Background: a robot's turntable may swivel 150° each way. If it overruns, this piece under the table's rim must hit a buffer on the fixed base.

Requirements, in mm from the swivel axis:
- Fixing: three M12 screws come down through the rim at radius 313, at 0° and ±15° from straight ahead, and reach 22 below its flat underside.
- Inside: a fixed collar of radius 285.
- Buffers: two, 55 across, centred about 13 below the rim. Their axes pass 358 from the swivel axis. Each one's striking face is centred 23° short of straight back.
- No contact before 150°.
- One blow of 51 kN, after which the buffer is renewed but this piece is not.
- Free height under the rim: 50.
- Oil and scale; 1,500 a year.

The outline does all the work, so this is a flat piece, laser-cut from 25 mm mild steel, with three tapped holes. The thickness gives the M12 screws 22 mm of thread.

The nose is 64 wide and reaches radius 388, just past the buffer's outer side. Half its width is 5.5° at the buffer's inner side, so contact comes near 151.5°. The blow acts about 32 mm out from the nose's root: 51,000 × 32 / (25 × 64² / 6) = 96 MPa, well under the yield of about 225.

The screws at ±15° need metal beside the nose. These wings stay within radius 328, and the buffers' inner sides lie at 331, so they pass with 3 mm to spare. The inner edge clears the collar by 3 mm as well. Tumbling takes off the sharp edges.

The model, in build123d:

```python
"""Stop dog."""

import math
from collections import namedtuple
from build123d import *

X, Y, Z = Vector(1, 0, 0), Vector(0, 1, 0), Vector(0, 0, 1)  # the robot faces -y; +x is its left
LEAD_IN = 1  # chamfer of seats and spigots
DRILL_POINT = 140
PITCH = {4: 0.7, 5: 0.8, 6: 1, 8: 1.25, 10: 1.5, 12: 1.75, 16: 2, 20: 2.5}
TABLE_TOP = 278
DOG_THICKNESS, DOG_NOSE, DOG_REACH, DOG_CIRCLE, DOG_ANGLES = 25, 64, 388, 626, (-105, -90, -75)


def facing(at, way):
    """The plane through a point whose normal is way."""
    return Plane(at, x_dir=Y if abs(Vector(way).X) > 0.99 else X - Vector(way) * Vector(way).X, z_dir=way)


def polar(radius, angle):
    return radius * math.cos(math.radians(angle)), radius * math.sin(math.radians(angle))


def outline(points):
    """A face through (u, v) or (u, v, corner radius)."""
    area = sum(a[0] * b[1] - a[1] * b[0] for a, b in zip(points, [*points[1:], points[0]]))
    with BuildSketch() as sketch:
        Polygon(*[p[:2] for p in (points if area > 0 else points[::-1])], align=None)
        for u, v, radius in [p for p in points if len(p) == 3]:
            fillet(sketch.vertices().sort_by_distance((u, v, 0))[0], radius)
    return sketch.face()


def oblong(u0, u1, v0, v1, radius=0):
    return [(u, v, radius) if radius else (u, v) for u, v in ((u0, v0), (u1, v0), (u1, v1), (u0, v1))]


def slab(axis, start, end, points, edge=0):
    """An outline, drawn in (y, z), (x, z) or (x, y), extruded along "x", "y" or "z"; edge rounds its two rims."""
    low, high = sorted((start, end))
    plane = {"x": Plane.YZ.offset(low), "y": Plane.XZ.offset(-high), "z": Plane.XY.offset(low)}[axis]
    face = plane * outline(points)
    with BuildPart() as part:
        extrude(face, high - low, dir=plane.z_dir)
        if edge:
            rims = part.edges().group_by(Axis(plane.origin, plane.z_dir))
            fillet(rims[0] + rims[-1], edge)
    return part.part


def turned(profile, at=(0, 0, 0), way=Z):
    """An outline in (radius, length) revolved about an axis."""
    face = Plane.XZ * outline(profile)
    with BuildPart() as part:
        revolve(face, Axis.Z)
    return part.part if (at, way) == ((0, 0, 0), Z) else facing(at, way) * part.part


Cut = namedtuple("Cut", "kind name way at d depth other lead", defaults=(0, False))


def tap(name, way, at, d, depth, pitch=None):
    return Cut("tap", name, Vector(way), [Vector(p) for p in at], d, depth, pitch or PITCH[d])


def cutter(cut):
    """The metal that one cut takes away, about the origin."""
    r, h, lead = cut.d / 2, cut.depth, LEAD_IN
    point = lambda radius: radius / math.tan(math.radians(DRILL_POINT / 2))
    if cut.kind == "drill":
        return turned([(0, 0), *([(r + lead, 0), (r, -lead)] if cut.lead else [(r, 0)]), (r, -h), (0, -h - point(r))])
    if cut.kind == "tap":
        core, deep = r - cut.other / 2, h + 2 * cut.other
        return turned([(0, 0), (r, 0), (r, -h), (core, -h), (core, -deep), (0, -deep - point(core))])
    if cut.kind in ("seat", "back face", "back spot"):
        return turned([(0, 0), (r, 0), *([(r, h - lead), (r + lead, h)] if cut.lead else [(r, h)]), (0, h)])
    if cut.kind == "spigot":
        return turned([(r, 0), (cut.other / 2, 0), (cut.other / 2, h), *([(r - lead, h), (r, h - lead)] if cut.lead else [(r, h)])])
    return slab("z", 0, h, oblong(-r, r, -cut.other / 2, cut.other / 2, 10))


def machine(cuts):
    """Cuts the holes, seats and faces of a list into the part that is being built."""
    tools = [facing(p, cut.way) * tool for cut in cuts for tool in [cutter(cut)] for p in cut.at]
    if tools:
        add(tools, mode=Mode.SUBTRACT)


DOG_SCREWS = [(*polar(DOG_CIRCLE / 2, angle), TABLE_TOP) for angle in DOG_ANGLES]


def plate(thickness, shape, holes=(), windows=()):
    """A flat blank: an outline or a diameter, holes as (diameter, centres), and windows as outlines."""
    with BuildPart() as part:
        with BuildSketch():
            add(outline(shape)) if isinstance(shape, list) else Circle(shape / 2)
            for diameter, points in holes:
                with Locations(*[tuple(p)[:2] for p in points]):
                    Circle(diameter / 2, mode=Mode.SUBTRACT)
            for window in windows:
                add(outline(window), mode=Mode.SUBTRACT)
        extrude(amount=thickness)
    return part.part


DOG_CUTS = [tap("table screws", Z, [(x, y, DOG_THICKNESS) for x, y, z in DOG_SCREWS], 12, DOG_THICKNESS + 4)]


def stop_dog_blank():
    half = [(38, -288), (102, -271, 4), (114, -307, 6), (76, -319, 60), (DOG_NOSE / 2, -326, 4), (DOG_NOSE / 2, -DOG_REACH, 6)]  # the wings pass inside the buffers
    return plate(DOG_THICKNESS, half + [(-p[0], *p[1:]) for p in half[::-1]])


blank = stop_dog_blank()
cuts = DOG_CUTS

with BuildPart() as part:
    add(blank)
    machine(cuts)

result = part.part
```
